- Adapts a servo motor to a robot's elbow housing. Heights are from the housing's seat.
- Housing: 84 mm bore with an O-ring at its mouth; four M6 threads on a 106 mm square; the seat is a 127 mm square pocket with 11 mm corners.
- Motor: 100 mm square flange with cut corners, 95 mm spigot 3 mm high, four M8 screws on a 115 mm circle. Its flange must sit at 12 mm.
- The motor's gear has a 35 mm sleeve, sealed by a lip seal 35 × 52 × 7 mm. Grease lies on the housing's side.
- Motor 5.5 kg, 181 mm long; 14 N m peak.
- It must come out again after years in place. 400 a year.

The plate has to centre two different spigots on one axis and hold a seal between them. I mill it from 6061 plate, 122 mm square, which leaves 2.5 mm to the pocket's walls.

It is 12 mm thick, as the motor's position asks. On the motor's side a 95 mm register is 4 mm deep, and the seal's bore lies behind it. On the other side an 84 mm spigot enters the housing by 6 mm. It closes the O-ring's groove and gives the seal enough depth, with a 5 mm lip behind it.

The motor's M8 threads run through all 12 mm. The four M6 heads sit in the corners, outside the motor's flange. Two M5 jacking holes push the spigot out when it sticks.

The part in FreeCAD (millimetres):

```python
"""J3 motor plate."""

import math
import FreeCAD as App
import Part
from FreeCAD import Vector

PLAY = 0.04  # off a spigot's diameter
CLEAR = {3: 3.4, 4: 4.5, 5: 5.5, 6: 6.6, 8: 9, 10: 11, 12: 13.5}
CENTRE = (0, 0)


def polar(r, angle, about=CENTRE):
    return (about[0] + r * math.cos(math.radians(angle)), about[1] + r * math.sin(math.radians(angle)))


def ring(pcd, count, start=0, about=CENTRE):
    return [polar(pcd / 2, start + 360 * k / count, about) for k in range(count)]


def corners(wide, high):
    """A rectangle's corners."""
    return [(i * wide / 2, j * high / 2) for i, j in ((-1, -1), (1, -1), (1, 1), (-1, 1))]


def pair(apart, about=CENTRE, angle=0):
    return ring(apart, 2, angle, about)


class J3_MOTOR:
    spigot = 95
    pcd = 115


J3_SEAL = (35, 52, 7)


class J3_PLATE:
    wide = 122
    thick = 12
    spigot = 84
    pilot = 6
    holes = corners(106, 106)
    jacks = pair(2 * 66, angle=125)


def bore(at, d, deep, lead=0):
    """A round seat; lead is the chamfer at its mouth."""
    r = d / 2
    mouth = [(r, -lead), (r + lead + 0.5, 0.5)] if lead else [(r, 0.5)]
    profile = [(0, 0.5), (0, -deep), (r, -deep), *mouth, (0, 0.5)]
    wire = Part.makePolygon([Vector(x, 0, at + z) for x, z in profile])
    return Part.Face(wire).revolve(Vector(0, 0, 0), Vector(0, 0, 1), 360)


def holes(spots, d):
    """Drilled holes, through the plate."""
    return [Part.makeCylinder(d / 2, J3_PLATE.thick + 2, Vector(x, y, -1)) for x, y in spots]


J3_PLATE_CUTS = [
    bore(J3_PLATE.thick, J3_MOTOR.spigot, 4, lead=0.5),  # motor's register
    bore(J3_PLATE.thick - 4, J3_SEAL[1], J3_SEAL[2] + 2, lead=0.8),  # input's seal
    bore(-1, 40, J3_PLATE.pilot),  # way for the input gear
    *holes(ring(J3_MOTOR.pcd, 4, 45), 8),  # motor
    *holes(J3_PLATE.jacks, 5),  # jacking holes
    *holes(J3_PLATE.holes, CLEAR[6]),  # to the elbow
]

plate = Part.makeBox(J3_PLATE.wide, J3_PLATE.wide, J3_PLATE.thick, Vector(-J3_PLATE.wide / 2, -J3_PLATE.wide / 2, 0))
plate = plate.makeFillet(9, [e for e in plate.Edges if abs(e.Length - J3_PLATE.thick) < 1e-6])

# register
spigot = Part.makeCylinder((J3_PLATE.spigot - PLAY) / 2, J3_PLATE.pilot, Vector(0, 0, -J3_PLATE.pilot))
spigot = spigot.makeChamfer(0.5, [e for e in spigot.Edges if abs(e.CenterOfMass.z + J3_PLATE.pilot) < 1e-6])

adapter = plate.fuse(spigot).removeSplitter()
for cut in J3_PLATE_CUTS:
    adapter = adapter.cut(cut)

result = adapter
Part.show(result)
```
